The hollow foot of a robot arm is open below, where fitters reach its wiring. This piece closes it against dust and hose water.

- Foot: a round recess Ø194, 3.5 mm deep from the underside; in its floor six M3 threads equally spaced on Ø181, usable for 6 mm.
- Seal: a foam ring, Ø166 to Ø173, in a step of that floor round the foot's Ø166 opening, 2 mm thick free and 1.35 mm when pressed.
- Below: the flat pedestal touches the foot's underside, so nothing may stand out of the recess.
- Load: only the foam's pressure.
- It comes off for service.
- 400 a year.

A flat disc does this job, so I have it laser cut from 5052 sheet, which resists wet halls without a coating. It is Ø193, half a millimetre clear of the recess all round.

The thickness comes from the screws. Nothing may stand out, so the heads are countersunk and lie 0.3 mm under the face. That countersink is 2 mm deep. In 3 mm sheet a millimetre of straight hole stays under it; 2 mm sheet would end in a knife edge. The disc then sits 0.5 mm above the pedestal. Six M3x8 screws, sunk by that 0.3 mm, reach 5.3 mm into the foot, 0.7 mm short of the thread's end. They stand 90 mm apart, which is close enough for soft foam under a stiff disc.

The part in OpenSCAD (millimetres):

```openscad
// Base cover. z = 0 is its lower face, 0.5 mm above the foot's underside; z points up into the foot.

$fn = 96;

CLEAR = 3.4;       // clearance hole for M3
SUNK_HEAD = 2.24;  // ISO 10642, times the thread
SUNK_BELOW = 0.3;  // a countersunk head under its face
COVER_D = 193;
COVER_T = 3;
COVER_SCREWS = [3, 8, 6, 90.5];  // thread, length, count, radius of the bolt circle

eps = 0.2;

module bolt_circle(screws) {
    count = screws[2];
    r = screws[3];
    for (k = [0 : count - 1])
        rotate([0, 0, (180 + 360 * k) / count])
            translate([r, 0, 0])
                children();
}

// A through hole with its 90 degree countersink in the lower face.
module countersunk(thread, d, depth) {
    countersink = SUNK_HEAD * thread + 2 * SUNK_BELOW;
    translate([0, 0, -eps]) {
        cylinder(d = d, h = depth + 2 * eps);
        cylinder(r1 = countersink / 2 + eps, r2 = d / 2, h = (countersink - d) / 2 + eps);
    }
}

difference() {
    cylinder(d = COVER_D, h = COVER_T, $fn = 360);
    bolt_circle(COVER_SCREWS)
        countersunk(COVER_SCREWS[0], CLEAR, COVER_T);
}
```
